Background: the saw motor of a combat robot drives a short timing belt. Its pulley goes over an aluminium hub fixed to the shaft. Distances are from the hub's free end.

- Hub: knurled sleeve 8 across and 11.8 long, then a collar 14 across and 7 long.
- Two M3 set screws stand in the collar, opposite each other, 15.3 from the free end. Their outer ends are 10 and 10.5 from the axis.
- Belt: HTD 5M, 8 wide, 36 teeth, centred at 5.6; this pulley has 12 teeth. At assembly the pulley slides endwise into the belt, free end first. The other pulley has flanges on both sides.
- 0.57 N m peak, 16,800 rpm, next to a warm motor.
- The pulley must not creep round on the hub.
- Yearly need: two.

Sliding into the belt rules out a flange at the free end, and the other pulley's flanges guide the belt anyway. So the teeth are 10 mm long and open, with a small chamfer to lead the belt on. A single coned flange, 21 across, closes the motor's end.

It is printed solid in ABS, for the motor's warmth, standing on its open end. The bore is reamed to 7.93 and pressed on the knurl, with 2.8 mm of plastic left under the grooves.

A press fit in plastic can relax, so the flange continues as a skirt round the collar, 3.4 thick. Two 3.1 mm holes in it let the set screws through. Once tight on the shaft, the screws stay in these holes as cross pins and carry the torque even if the knurl lets go: 0.57 / (2 × 0.0088) = 32 N each.

The model, in build123d:

```python
"""Motor pulley. z = 0 is the teeth's open end; the other pulley's flanges guide the belt. The set screws pin its skirt to the hub"""

import math
from build123d import *

LEAD_IN = 0.5
LAYER = 0.2
POCKET_PLAY = 0.2
PITCH = 5
PITCH_LINE = 0.57
GROOVE_R = 1.65
TOOTH_SINK = 0.57
MOTOR_TEETH = 12
MOTOR_FLANGE_R = 10.5
FLANGE_RIM = 0.6
FLANGE_SLOPE = 0.75
MOTOR_SHAFT_D = 5
MOTOR_FLAT = 0.5
HUB_D = 14
HUB_L = 7
SLEEVE_D = 8
SLEEVE_PRESS = 0.07
MOTOR_FACE_W = 10  # the pulley's teeth, open at one end so that they slide into the belt
SET_SCREWS = {0: MOTOR_SHAFT_D / 2 - MOTOR_FLAT, 180: MOTOR_SHAFT_D / 2}
SKIRT_HOLE_D = 3.1  # the set screws stand in these holes as cross pins
UP = (Align.CENTER, Align.CENTER, Align.MIN)


def pitch_radius(teeth):
    return teeth * PITCH / (2 * math.pi)


def cone_height(flange_r, teeth):
    return LAYER * round((flange_r - pitch_radius(teeth) + PITCH_LINE) * FLANGE_SLOPE / LAYER)


SLEEVE_L = MOTOR_FACE_W + cone_height(MOTOR_FLANGE_R, MOTOR_TEETH) + FLANGE_RIM


def turned(*points):
    """A solid of revolution about z through (radius, z) points."""
    with BuildPart(mode=Mode.PRIVATE) as solid:
        with BuildSketch(Plane.XZ):
            Polygon(*points, align=None)
        revolve(axis=Axis.Z)
    return solid.part


def bore(d, z0, z1, lead_in=LEAD_IN):
    """A hole with a lead-in at both mouths."""
    r = d / 2
    return turned((0, z0), (r + lead_in, z0), (r, z0 + lead_in), (r, z1 - lead_in), (r + lead_in, z1), (0, z1))


def toothed_track(teeth, z0, width, flange_r, flange_top):
    """A 5M pulley's teeth, one groove on +x, with the coned flange above them."""
    tip_r = pitch_radius(teeth) - PITCH_LINE
    cone = cone_height(flange_r, teeth)
    with BuildPart(mode=Mode.PRIVATE) as track:
        with BuildSketch(Plane.XY.offset(z0)) as teeth_outline:
            Circle(tip_r)
            with PolarLocations(tip_r - TOOTH_SINK + GROOVE_R, teeth):
                SlotCenterToCenter(2 * GROOVE_R, 2 * GROOVE_R, mode=Mode.SUBTRACT)
            fillet([v for v in teeth_outline.vertices() if math.hypot(v.X, v.Y) > tip_r - 0.01], 0.3)
        extrude(amount=width)
        add(turned((0, z0 + width), (tip_r, z0 + width), (flange_r, z0 + width + cone), (flange_r, flange_top), (0, flange_top)))
    return track.part


def set_screw_place(angle, r):
    """In the hub's collar, with z pointing outward."""
    return Rot(0, 0, angle) * Location((r, 0, SLEEVE_L + HUB_L / 2), (0, 90, 0))


tip_r, top = pitch_radius(MOTOR_TEETH) - PITCH_LINE, SLEEVE_L + HUB_L
with BuildPart() as pulley:
    add(toothed_track(MOTOR_TEETH, 0, MOTOR_FACE_W, MOTOR_FLANGE_R, top))
    add(turned((tip_r - LEAD_IN, 0), (tip_r + LEAD_IN, 0), (tip_r + LEAD_IN, 2 * LEAD_IN)), mode=Mode.SUBTRACT)
    add(bore(SLEEVE_D - SLEEVE_PRESS, 0, SLEEVE_L), mode=Mode.SUBTRACT)
    with Locations((0, 0, SLEEVE_L)):
        Cylinder((HUB_D + POCKET_PLAY) / 2, HUB_L, align=UP, mode=Mode.SUBTRACT)
    with Locations(*[set_screw_place(angle, 0) for angle in SET_SCREWS]):
        Cylinder(SKIRT_HOLE_D / 2, MOTOR_FLANGE_R + 1, align=UP, mode=Mode.SUBTRACT)

result = pulley.part
```
